- Carries the mains units of a rehabilitation robot under its chassis, and comes out downwards for service.
- Datum: the axis of the inner beam, at its front screw hole. The outer beam is 257 mm across. Both are 60 mm wide, with M4 threads underneath at 0, 480 and 960 mm along.
- On the line 129 mm across: a brake chopper and two supplies at 60, 310 and 560 mm along, each with M4 holes on 50 x 150 mm and up to 1.3 kg; a 12.5 kg transformer, 176 mm in diameter, on one M8 at 890 mm.
- Two 0.3 kg contactors at 97 and 162 mm across, 742 mm along, with M4 holes on 35 x 60 mm.
- An M4 earth stud at 199 mm across, 990 mm along.
- The units give off heat.
- Room: the beams' undersides are 63 mm above the floor, and nothing may come below 50 mm. Across, stay between -30 and 287 mm.
- 60 a year.

There are only 13 mm under the beams, and the transformer's screw head takes 8 of them. That leaves no depth for a box or for ribs below, so the tray is a flat sheet held up against the beams by six M4 screws.

I use 2 mm galvanised steel, laser-cut with every hole in the same pass. The transformer sets the thickness: 123 N in the middle of a 257 mm span is 7.9 N m, about 59 MPa over a 200 mm strip. The sheet is bare zinc, so the earth stud needs no paint scraped off.

The transformer sits near the rear, so that edge gets a lip about 30 mm high. It turns upwards, where there is room, and is 185 mm wide to pass between the beams with 6 mm each side. Three slots across the sheet let air in.

CAD program (CadQuery, mm):

```python
"""Supply tray. x runs to the rear, y outward and z up. The brief's datum is at x = -350, y = 78, and the beams' undersides are at z = 2."""

import math
import cadquery as cq

SILL_U = 335
RAIL_U = 78
TRAY_T, TRAY_U, TRAY_Y, TRAY_SCREWS_Y = 2, (60, 353), (-420, 680), (-350, 130, 610)
BAY_U = 207  # middle of the electrics bays
SUPPLIES_Y, CONTACTOR_Y, CONTACTORS_U, TRANSFORMER_Y = (-290, -40, 210), 392, (175, 240), 540  # the mains tray, on the right
SUPPLY_HOLES = (50, 150)
CONTACTOR_HOLES = (35, 60)
TRAY_EARTH = (277, 640)


def grid(dx, dy, about=(0, 0)):
    return [(about[0] + i * dx / 2, about[1] + j * dy / 2) for i in (-1, 1) for j in (-1, 1)]


def allowance(angle, radius, t):
    """The length of flat that a bend takes up."""
    return math.radians(abs(angle)) * (radius + t * (0.38 if radius <= t else 0.43 if radius <= 3 * t else 0.5))


def drills(spots, d):
    """Drills through the base; spots: (place across, place along)."""
    return cq.Workplane("XY").pushPoints([(y, u) for u, y in spots]).circle(d / 2).extrude(TRAY_T)


# base
base_end = TRAY_Y[1] - 8
tray = (
    cq.Workplane("XY", origin=(TRAY_Y[0], TRAY_U[0], 0))
    .box(base_end - TRAY_Y[0], TRAY_U[1] - TRAY_U[0], TRAY_T, centered=False)
    .edges("|Z")
    .fillet(6)
)

# lip at the rear, bent up from a flat that runs 30 past the start of the bend
lip = (RAIL_U + 36, SILL_U - 36)
bend = TRAY_Y[1]
outer = 2 * TRAY_T  # the bend's inner radius is the sheet's thickness
lip_top = outer + 30 - allowance(90, TRAY_T, TRAY_T)
tray = tray.union(
    cq.Workplane("XZ", origin=(0, lip[1], 0))
    .moveTo(base_end, 0)
    .lineTo(bend, 0)
    .tangentArcPoint((bend + outer, outer), relative=False)
    .lineTo(bend + outer, lip_top)
    .lineTo(bend + TRAY_T, lip_top)
    .lineTo(bend + TRAY_T, outer)
    .tangentArcPoint((bend, TRAY_T), relative=False)
    .lineTo(base_end, TRAY_T)
    .close()
    .extrude(lip[1] - lip[0])
    .edges("|X and >Z")
    .fillet(4)
)

# vents
tray = tray.cut(
    cq.Workplane("XY")
    .pushPoints([(y, BAY_U) for y in (-410, -168, 660)])
    .slot2D(100 + 6, 6, 90)
    .extrude(TRAY_T)
)

# holes
spots = [p for y in SUPPLIES_Y for p in grid(*SUPPLY_HOLES, (BAY_U, y))] + [p for u in CONTACTORS_U for p in grid(*CONTACTOR_HOLES, (u, CONTACTOR_Y))]

result = (
    tray.cut(drills(spots + [TRAY_EARTH], 4.5))
    .cut(drills([(u, y) for u in (RAIL_U, SILL_U) for y in TRAY_SCREWS_Y], 5))
    .cut(drills([(BAY_U, TRANSFORMER_Y)], 9))
)
```
